Each side of a drum chute carries a round rail for a sliding clamp. This bracket holds the rail off the chute. Measure from the front face and outer edge of the chute's side flange, which is 5 mm thick.

- The rail is 26.9 mm across. Its axis is 77 mm ahead of the front face and 3 mm outside the edge.
- Behind the flange, the chute's round outer wall is 28 mm in from the edge at a point 45 mm behind the front face.
- Two brackets, 378 mm apart, hold each rail. Each may cover up to 70 mm of the rail's length.
- The worst load on one bracket is 1.6 kN along the rail together with 750 N sideways.
- The same piece must serve left and right. 800 a year.

The sideways load is the hard one, because it bends a flat strip the weak way. At the flange the lever is 77 mm, so 750 N makes 58 N·m. A strip 60 mm wide and 6 mm thick has 360 mm³ that way, which gives 160 MPa. The load along the rail adds 34 MPa. S235 would have little left, so the strip is S355.

The strip runs straight from the flange's edge to the rail, and its mid-thickness meets the rail's axis. Behind the flange it is bent 55 degrees inward until its end lands on the chute's round wall. Welded at both places, it doesn't have to rely on the thin flange alone.

It is laser-cut and bent once, to a 14 mm inside radius that suits S355. As a plain strip it can be turned over for the other side.

The part in OpenSCAD (millimetres):

```openscad
// Standoff. The front face of the chute's flange is at x = 506.8 and its outer edge at y = 0; x runs forward to the rail, y outward.

$fn = 96;

PLATE = 6;
RAIL_D = 26.9;
RAIL_X = 584;
STANDOFF_W = 60;
STANDOFF_KNEE = 482;
STANDOFF_ANGLE = 55;
STANDOFF_LEG = 34.5;
STANDOFF_R = 14;  // inside bend radius, for S355

start = RAIL_X - RAIL_D / 2;
c = cos(STANDOFF_ANGLE);
s = sin(STANDOFF_ANGLE);
bend_x = STANDOFF_KNEE + STANDOFF_R * tan(STANDOFF_ANGLE / 2);  // bend centre is at (bend_x, -STANDOFF_R)
outer_r = STANDOFF_R + PLATE;
end_x = STANDOFF_KNEE - STANDOFF_LEG * c;
end_y = -STANDOFF_LEG * s;

function bend(r, from, to) =
    let (n = ceil($fn * abs(to - from) / 360))
    [for (i = [0:n])
        let (a = from + (to - from) * i / n)
        [bend_x + r * cos(a), -STANDOFF_R + r * sin(a)]];

module standoff() {  // y = 0 is its inner face
    linear_extrude(height = STANDOFF_W, center = true)
        polygon(concat(
            [[start, 0]],
            bend(STANDOFF_R, 90, 90 + STANDOFF_ANGLE),
            [[end_x, end_y], [end_x - PLATE * s, end_y + PLATE * c]],
            bend(outer_r, 90 + STANDOFF_ANGLE, 90),
            [[start, PLATE]]
        ));
}

standoff();
```
